Needed: the gripping surface for each link of a small rover's tracks, 88,000 a year. Sizes are in mm from the link's middle; z is outward from its hinge line.

1. The link is nylon, with a flat outer face 26 wide and 23.2 long at z = 6. That wall is 1.5 thick and has two holes at y = ±5.5, 3 in diameter, widening to 5 over the innermost 0.6.
2. Links follow each other every 24 and bend back by up to 6 degrees, where a slack run of four sags by 5, which brings the outer faces together.
3. It must grip on hard floor and carpet, both along the track and sideways, since the rover steers by skidding.
4. One pad may have to take 37 N.
5. The rover's body is 19.5 from the track's middle.
6. It must not mark floors or come off in use.

Glue on nylon is a poor bet under skidding, so I mould the pad in TPE straight over the finished link. It flows through the two holes and fills their wide ends, which makes two headed keys. Their 3 mm necks have 14 mm² together, so 37 N shears them at 2.6 MPa. That, and marking of floors, I would test.

The base is 2 mm thick and 36 mm wide, which leaves 1.5 mm to the body. At 23.2 mm long it leaves 0.8 mm to the next pad. Bending back 6 degrees closes that by 2 x 8 x tan 3 = 0.84 mm, so at full sag the pads touch at their outer edges and squeeze each other by 0.04 mm, which soft TPE takes up.

Grip comes from two rows of bars, 2.5 mm high: a V in the middle, a slanted bar on each side and a small wedge beyond. Slanted edges bite both along the track and across it. The bars have 5 degrees of draft, so they leave the mould easily and stand on a broad foot.

The model, in CadQuery:

```python
"""Tread pad."""

import cadquery as cq

SIDES = (-1, 1)  # of the link's middle, along the track
PAD_W, PAD_L, PAD_T = 36, 23.2, 2
LUG_H, LUG_L, LUG_ROW, LUG_DRAFT = 2.5, 8.5, 5.25, 5
LUG_W, LUG_SWEEP = 3, 4.3
BAR_X, WEDGE_X, WEDGE_L, VEE_TIP, VEE_NOTCH = 4, 10.5, 4.5, 0.5, 3.2
BRIDGE_Z, BRIDGE_T = 4.5, 1.5
KEY_D, KEY_HEAD, KEY_HEAD_H, KEY_Y = 3, 5, 0.6, 5.5  # the pad's keys through the bridge
PAD_Z = BRIDGE_Z + BRIDGE_T


def mirrored(points):
    return [(-x, y) for x, y in points[::-1]]


def pad_keys():
    spots = [(0, side * KEY_Y) for side in SIDES]
    return (
        cq.Workplane("XY", origin=(0, 0, BRIDGE_Z))
        .pushPoints(spots)
        .circle(KEY_D / 2)
        .extrude(BRIDGE_T)
        .pushPoints(spots)
        .circle(KEY_HEAD / 2)
        .extrude(KEY_HEAD_H)
    )


tip, heel = -LUG_L / 2, LUG_L / 2
arm = [(VEE_TIP, tip), (VEE_TIP + LUG_SWEEP, heel), (VEE_TIP + LUG_SWEEP - LUG_W, heel)]
vee = [*arm, (0, heel - VEE_NOTCH), *mirrored(arm)]
bar = [(BAR_X, tip), (BAR_X + LUG_W, tip), (BAR_X + LUG_W + LUG_SWEEP, heel), (BAR_X + LUG_SWEEP, heel)]
wedge = [(WEDGE_X, tip), (WEDGE_X + LUG_W, tip), (WEDGE_X + LUG_W, tip + WEDGE_L), (WEDGE_X + LUG_SWEEP * WEDGE_L / LUG_L, tip + WEDGE_L)]

pad = cq.Workplane("XY", origin=(0, 0, PAD_Z)).box(PAD_W, PAD_L, PAD_T, centered=(True, True, False))
for row in (-LUG_ROW, LUG_ROW):
    lugs = cq.Workplane("XY", origin=(0, row, PAD_Z + PAD_T))
    for lug in (vee, bar, wedge, mirrored(bar), mirrored(wedge)):
        lugs = lugs.polyline(lug).close()
    pad = pad.union(lugs.extrude(LUG_H, taper=LUG_DRAFT))
pad = pad.union(pad_keys())

result = pad
```
